Two batteries on a robot's deck need a holder that lets them be swapped by hand; one is built. Measure from the front axle's middle, x rearward, y right. A 9 V block, 46.2 mm long without terminals, 17.5 wide and 26.5 high, its long edges rounded to 2.2 mm, starts at x 30.5, centred on y -4, terminals rearward, with a clip 10 mm wide. A 151 g AA holder, 46 mm along x, 58 along y and 29.5 high, its edges along y rounded to 8 mm, is centred at (74, 38). Grooves 2 x 2 mm run along y in its top and bottom, 15 mm apart. Under its front edge a circuit board lies ahead of x 57 and right of y 8, with screw heads 4 mm high, and leads rise through a slot that ends at x 65.5. The deck has M3 holes at (24, -4), (78, 20) and (78, 56) and ends at y 70. A controller board 1.6 mm thick, with its edge at y -15.7, must be held down near x 34. The robot tilts by 30 degrees.

A single piece with snap fingers, made once, is a job for filament printing. PETG bends without cracking. It prints on its floor, and all undersides slope, so it needs no supports.

The block stands in a fence 8 mm high with 0.2 mm of play, open at the rear for its clip. Two fingers 26 mm wide hook 0.6 mm over its rounded top edges.

The AA holder rests on ledges 5.5 mm up, which clears the screw heads under it by at least 1.1 mm. The 2 mm floor starts at x 67, behind the slot for the leads. Ribs fit the lower grooves, and barbs of 0.8 mm on two fingers 30 mm wide drop into the upper ones, so the holder can't slide along x.

The fingers taper from 2.4 and 2.8 mm to 1.2 mm, which spreads the bending. Barbs sloped on both sides let a battery snap in from above and pull out again. An estimated 6 N bends each finger sideways; with friction of 0.3, the slopes of 45 degrees turn that into a pull of about 22 N for the AA holder. The block needs only about 7 N: its rounded edges leave the slopes of 35 degrees when the fingers have bent by 0.2 of their 0.6 mm, and the barbs' tips then slide round to its upright sides. Both pulls are still to be tested.

A small lip on the fence reaches 1.5 mm over the controller's edge and saves a screw there.

The model, in CadQuery:

```python
"""Battery cradle."""

import math
import cadquery as cq

CORNER_R = 1  # the fence's outer corners
PCB_T = 1.6
UNO_Y = -69
UNO_W = 53.3
BLOCK_X = 30.5
BLOCK_Y = -4
BLOCK_W = 26.5
BLOCK_T = 17.5
BLOCK_CASE = 46.2
BLOCK_R = 2.2
CLIP_W = 10
PACK_X = 74
PACK_Y = 38
PACK_W = 46
PACK_H = 29.5
PACK_L = 58
PACK_R = 8
PACK_LIFT = 5.5
PACK_NOTCH = 2
CELL_PITCH = 15
CRADLE_PLAY, CRADLE_FLOOR, CRADLE_FLOOR_X, CRADLE_EAR_D = 0.2, 2, 67, 9
FENCE_T, FENCE_H, BLOCK_FINGER_X, BLOCK_FINGER_W = 2.4, 8, 45, 26
LEDGE_L, LEDGE_W, PACK_FINGER_T, FINGER_TIP = PACK_W - 2 * PACK_R, 4, 2.8, 1.2  # the fingers taper; each bends by about 6 N, at 7 MPa
BLOCK_BARB, BLOCK_BARB_ANGLE, PACK_BARB, PACK_BARB_ANGLE, BARB_LEAD_IN, BARB_PLAY = 0.6, 35, 0.8, 45, 30, 0.1  # angles from upright
LIP_X, LIP_L, LIP_REACH = 34, 6, 1.5  # holds down the controller's front end
CRADLE_SCREWS = [(BLOCK_X - 6.5, BLOCK_Y), *[(PACK_X + 4, PACK_Y + y) for y in (-18, 18)]]
M3_HOLE = 3.4
ON = (True, True, False)
AHEAD = (False, True, False)


def row(count, pitch):
    """Evenly spaced places about 0."""
    return [(k - (count - 1) / 2) * pitch for k in range(count)]


def fingers(middle, gap, root_t, barb, barb_z, angle, width):
    """Two upright fingers that face each other across a gap and taper above the fence; each barb's underside passes the gap's edge at barb_z."""
    inner, tip = gap / 2 + CRADLE_PLAY, gap / 2 - barb
    rise = 1 / math.tan(math.radians(angle))
    tip_z = barb_z + barb * rise
    top = tip_z + (inner - tip) / math.tan(math.radians(BARB_LEAD_IN))
    finger = (
        cq.Workplane("YZ", origin=middle)
        .polyline([(inner, 0), (inner + root_t, 0), (inner + root_t, FENCE_H), (inner + FINGER_TIP, top), (inner, top), (tip, tip_z), (inner, barb_z - CRADLE_PLAY * rise)])
        .close()
        .extrude(width / 2, both=True)
    )
    return finger.union(finger.mirror("XZ", middle))


block, pack = (BLOCK_X + BLOCK_CASE / 2, BLOCK_Y, 0), (PACK_X, PACK_Y, 0)
bay = BLOCK_CASE + 2 * CRADLE_PLAY, BLOCK_T + 2 * CRADLE_PLAY  # IEC 6LR61
span, rib = PACK_L + 2 * (CRADLE_PLAY + PACK_FINGER_T), PACK_NOTCH - 2 * CRADLE_PLAY
fence_y, lip_y = BLOCK_Y - bay[1] / 2 - FENCE_T, UNO_Y + UNO_W - LIP_REACH
lip_z = PCB_T + 0.1 + LIP_REACH

# floor under the pack, and an ear before the block
cradle = cq.Workplane("XY", origin=(CRADLE_FLOOR_X, PACK_Y, 0)).box(PACK_X + LEDGE_L / 2 - CRADLE_FLOOR_X, span, CRADLE_FLOOR, centered=AHEAD)
ear = (
    cq.Workplane("XY", origin=(CRADLE_SCREWS[0][0] + CRADLE_EAR_D / 2, BLOCK_Y, 0))
    .slot2D(2 * CRADLE_EAR_D, CRADLE_EAR_D)
    .extrude(CRADLE_FLOOR)
)

# fence round the block
fence = (
    cq.Workplane("XY", origin=block)
    .box(bay[0] + 2 * FENCE_T, bay[1] + 2 * FENCE_T, FENCE_H, centered=ON)
    .edges("|Z")
    .fillet(CORNER_R)
)
cradle = cradle.union(ear).union(fence)
cradle = cradle.cut(cq.Workplane("XY", origin=block).box(*bay, FENCE_H, centered=ON))

# gap for the snap clip
cradle = cradle.cut(
    cq.Workplane("XY", origin=(BLOCK_X + BLOCK_CASE, BLOCK_Y, CRADLE_FLOOR)).box(3 * FENCE_T, CLIP_W + 2, FENCE_H, centered=ON)
)

corner_z = BLOCK_W - BLOCK_R * (1 - math.tan(math.radians(BLOCK_BARB_ANGLE / 2)))  # these barbs lie on the block's rounded edges
cradle = cradle.union(
    fingers((BLOCK_FINGER_X, BLOCK_Y, 0), BLOCK_T, FENCE_T, BLOCK_BARB, corner_z + BARB_PLAY, BLOCK_BARB_ANGLE, BLOCK_FINGER_W)
)

# ledges under the holder's end walls
ledges = (
    cq.Workplane("XY", origin=pack)
    .box(LEDGE_L, span, PACK_LIFT, centered=ON)
    .cut(cq.Workplane("XY", origin=pack).box(LEDGE_L, PACK_L - 2 * LEDGE_W, PACK_LIFT, centered=ON))
)
cradle = cradle.union(ledges)

clasp = PACK_L, PACK_FINGER_T, PACK_BARB, PACK_LIFT + PACK_H - PACK_NOTCH + BARB_PLAY, PACK_BARB_ANGLE
cradle = cradle.union(fingers(pack, *clasp, LEDGE_L))
holder = cq.Workplane("XY", origin=(PACK_X, PACK_Y, PACK_LIFT))
cradle = cradle.cut(holder.box(LEDGE_L, PACK_L + 2 * CRADLE_PLAY, 2 * PACK_H, centered=ON, combine=False))

# ribs in the holder's lower notches
cradle = cradle.union(
    holder.rarray(CELL_PITCH, PACK_L + CRADLE_PLAY - LEDGE_W, 2, 2)
    .box(rib, LEDGE_W + CRADLE_PLAY, PACK_NOTCH - CRADLE_PLAY, centered=ON)
)
for x in row(2, CELL_PITCH):  # barbs in its upper notches
    cradle = cradle.union(fingers((PACK_X + x, PACK_Y, 0), *clasp, rib))

lip = (
    cq.Workplane("YZ", origin=(LIP_X, 0, 0))
    .polyline([(fence_y, lip_z - (fence_y - lip_y)), (fence_y, FENCE_H), (lip_y, FENCE_H), (lip_y, lip_z)])
    .close()
    .extrude(LIP_L / 2, both=True)
)
cradle = cradle.union(lip)

screws = cq.Workplane("XY").pushPoints(CRADLE_SCREWS).circle(M3_HOLE / 2).extrude(FENCE_H)
result = cradle.cut(screws)
```
